- An enclosed power supply, 225 x 124 x 41 mm and about 1 kg, has its only threads in its underside. This part holds it on a cabinet's floor plate, so that a technician can take it out from above.
- Datum: the supply's middle, x along its length.
- Supply: four M4 threads, 5 deep, at x = ±75, y = ±25.
- Floor plate, 9.5 thick: four M4 threads at x = ±122, y = ±45. Under the supply's own threads it has 9 mm holes.
- Free floor: 80 to the front, where a circuit board begins, and 83 to the rear wall.
- Dry, indoors, warm from the supply.
- 60 a year.

Once the supply stands on the floor, nobody can reach its screws. A plate between the two solves that: the supply is screwed to it on the bench, and plate and supply go in and out together.

The plate is 260 x 124 mm. It is as deep as the supply and 17.5 mm longer at each end, so the fixing screws at ±122 stand clear of the case, with 8 mm from their centres to the plate's end. The heads of the supply's screws hang below the plate and drop into the floor's 9 mm holes, so the plate lies flat.

1 kg asks little of it, and 1.52 mm sheet is enough. With M4 x 6 screws it also leaves 4.5 mm of thread in the 5 mm holes. Galvanised sheet needs no paint. The laser cuts outline and all eight 4.5 mm holes in one go, and nothing is bent.

The part in FreeCAD (millimetres):

```python
"""Supply plate. Lifts out with the power supply."""

import FreeCAD as App
import Part
from FreeCAD import Vector


def grid(xs, ys):
    return [(x, y) for x in xs for y in ys]


def both(size, middle=0):
    return middle - size, middle + size


CLEAR = {3: 3.4, 4: 4.5, 5: 5.5, 6: 6.6}  # ISO 273 medium
SHEET = 1.52
SUPPLY_HOLES = grid(both(75), both(25))
SUPPLY_PLATE, SUPPLY_PLATE_HOLES = (260, 124), grid(both(122), both(45))


def drill(shape, points, d, depth):
    holes = [Part.makeCylinder(d / 2, depth, Vector(x, y, 0)) for x, y in points]
    return shape.cut(holes)


def block(xs, ys, zs, radius=0):
    height = zs[1] - zs[0]
    box = Part.makeBox(xs[1] - xs[0], ys[1] - ys[0], height, Vector(xs[0], ys[0], zs[0]))
    if radius:
        upright = [e for e in box.Edges if abs(e.BoundBox.ZLength - height) < 0.01]
        box = box.makeFillet(radius, upright)
    return box


plate = block(both(SUPPLY_PLATE[0] / 2), both(SUPPLY_PLATE[1] / 2), (0, SHEET), 5)
plate = drill(plate, SUPPLY_HOLES + SUPPLY_PLATE_HOLES, CLEAR[4], SHEET)

result = plate
Part.show(result)
```
